Plant fitters reach the fuses and plugs of this delivery robot through an opening in its rear wall. Design the cover; 300 a year.

Measured from the opening's centre: the opening is 168 mm wide and 62 mm high, in flat 1.2 mm painted steel. M3 threads are fixed in the wall at 0 and ±90 mm across, 37 mm above and below the centre. The cover lies on the outside. Keep it within 120 mm to each side and 50 mm up and down, because a stop button and the top rim are near.

The electronics behind it give off some 45 W and have no fan, so air must pass. Fingers and dropped screws must not. It sees no load beyond a knock, and it is taken off a few times a year.

This is a flat plate: 1.2 mm DC01, laser-cut to 192 × 86 mm with 4 mm corners, the same gauge as the wall it lies on. It overlaps the opening by 12 mm all round, and the six screws fall inside that margin, 6 mm from the edges. Holes of 3.6 mm let M3 screws find their threads.

For air I cut a field of 3 mm holes, 33 by 5 at a pitch of 5 mm. That gives 165 holes and 11.7 cm² of open area. Fingers and M3 screw heads cannot pass, and 2 mm of metal stay between neighbours. The whole field lies over the opening, so none of the holes is blocked by the wall.

Six screws take longer to undo than a latch, but the plate stays flat and does not rattle, and it is opened only a few times a year. It needs no bend.

The part in CadQuery (millimetres):

```python
"""Hatch."""

import cadquery as cq

SKIN_T = 1.2
HATCH_Z = 303
HATCH_SIZE = (192, 86)
HATCH_SCREWS = [(y, HATCH_Z + z) for z in (-37, 37) for y in (-90, 0, 90)]
VENT_Z, VENT_D, VENT_PITCH, VENT_COUNT = 285, 3, 5, (33, 5)


hatch = (
    cq.Workplane("XY")
    .rect(*HATCH_SIZE)
    .extrude(SKIN_T)
    .edges("|Z")
    .fillet(4)
    .faces(">Z")
    .workplane(origin=(0, 0, 0))
    .pushPoints([(y, z - HATCH_Z) for y, z in HATCH_SCREWS])
    .hole(3.6)
    .faces(">Z")
    .workplane(origin=(0, VENT_Z - HATCH_Z, 0))
    .rarray(VENT_PITCH, VENT_PITCH, *VENT_COUNT)
    .hole(VENT_D)
)

result = hatch
```
